In front of a robot's daylight camera sits a clear, bulging cover that makes the pod look like an eye without spoiling the picture. It drops into a seat of 17.2 mm bore and 1 mm depth, whose floor has a 13 mm opening; the lens front is 4.7 mm behind that floor and sees 54° to each side. Sixty a year, for indoor use, with no load beyond a wiping finger.

A solid bulge would be a strong lens: with a face of 10.3 mm radius, 0.49 / 0.0103 m gives about 48 dioptres. So the dome is hollow, and both its faces have the same centre. With a wall of 0.75 mm about -2.5 dioptres remain, which the camera's focus can take up.

It is 17 mm across, rises 4.5 mm above its seat and has a 1 mm straight skirt that fills the seat and is glued there. Inside the skirt 15.5 mm stay clear, more than the opening below.

Acrylic is clear and takes a polish. The shape is round and only 60 are needed, so each dome is turned from rod, bored from behind and polished on both faces. The open back lets tool and polishing bob reach the inner face.

CAD program (CadQuery, mm):

```python
"""Large dome."""

import math
import cadquery as cq

LARGE_DOME = (17, 4.5)
DOME_SEAT = 1
LARGE_DOME_WALL = 0.75


def dome_radius(size):
    d, rise = size
    return (d * d / 4 + rise * rise) / (2 * rise)


def dome_hollow(size, wall):
    """Radius of a dome's skirt inside, the height at which it meets the inner sphere, and that of the sphere's crown."""
    r, sphere, crown = size[0] / 2 - wall, dome_radius(size) - wall, DOME_SEAT + size[1] - wall
    return r, crown - sphere + math.sqrt(sphere ** 2 - r ** 2), crown


def arc_middle(radius, crown, x):
    """A point halfway out on the arc that runs from the crown to x."""
    return x / 2, crown - radius + math.sqrt(radius ** 2 - x ** 2 / 4)


size = LARGE_DOME
wall = LARGE_DOME_WALL

d, rise = size
r, skirt, crown = dome_hollow(size, wall)
sphere = dome_radius(size)

result = (
    cq.Workplane("XZ")
    .moveTo(0, DOME_SEAT + rise)
    .threePointArc(arc_middle(sphere, DOME_SEAT + rise, d / 2), (d / 2, DOME_SEAT))
    .lineTo(d / 2, 0)
    .lineTo(r, 0)
    .lineTo(r, skirt)
    .threePointArc(arc_middle(sphere - wall, crown, r), (0, crown))
    .close()
    .revolve(360, (0, 0, 0), (0, 1, 0))
)
```
